A drone's battery slides into a bay from the tail, and this part closes the bay behind it. The bay lies between two plates 35 mm apart, which run 3 mm past the seat; the side walls' outer faces are 139 mm apart. The part is held by two M3 thumb screws, in threads 130.6 mm apart and 17.7 mm above the lower plate. The pack's end stops 2 mm short of the seat and presses on two foam pads, each 10 mm wide and 24 mm high, 53 mm either side of the middle. When the parachute opens at 7 g the 1.65 kg pack may push with 113 N. Warm air must get out, the crew opens the bay at every battery change, and 60 a year are needed.

The pack's push and the warm air pull against each other: every opening weakens the plate. I print it in PA12, because 60 a year pay for no mould. It is a flat plate of 139 x 34 x 3 mm, which drops between the two plates with 0.7 mm free below and 0.3 mm above.

Ten upright slots, 3 mm wide and 21 mm long, let the air out. They end 1.5 mm short of the foam pads, so the pads bear on whole material. At a slot 13 mm of height is left. Each pad pushes with 56.5 N, 12.3 mm inside its screw: 56.5 x 12.3 / 19.5 mm³ = 36 MPa. PA12 breaks at about 45 MPa, which will do for a load that comes once, in an emergency.

The two screw holes are 3.4 mm. The corners have a 2 mm radius.

The part in CadQuery (millimetres):

```python
"""Battery door: x = 0 is its middle, y = 0 the seat, with y towards the tail, and z = 0 the screws' height, 17.7 above the lower plate."""

import cadquery as cq

BOTH = (1, -1)
CLEAR = {2: 2.4, 2.5: 2.9, 3: 3.4, 4: 4.5}
PLATE = 2
DECK_Z, BAY = 381, 35  # underside of the hub; room between its plates
FLOOR_Z = DECK_Z + PLATE
ROOF_Z = FLOOR_Z + BAY
NOSE = [(25, -150), (66, -130), (69.5, -100)]  # right half of the drone's nose, in x, y from the drone's middle; only the last x is used here, the side wall's outer face
COVER_LOW = FLOOR_Z + 0.4
MID_Z = (COVER_LOW + ROOF_Z) / 2
DOOR_T = 3
DOOR_SCREW_X = 65.3

door = (
    cq.Workplane("XZ")
    .rect(2 * NOSE[2][0], 2 * (ROOF_Z - MID_Z - 0.3))
    .extrude(-DOOR_T)
    .edges("|Y")
    .fillet(2)
)
door = (
    door.pushPoints([(s * DOOR_SCREW_X, 0) for s in BOTH])
    .hole(CLEAR[3])
    .pushPoints([(x, 0) for x in range(-45, 46, 10)])
    .slot2D(18 + 3, 3, 90)
    .cutBlind(-DOOR_T)
)

result = door
```
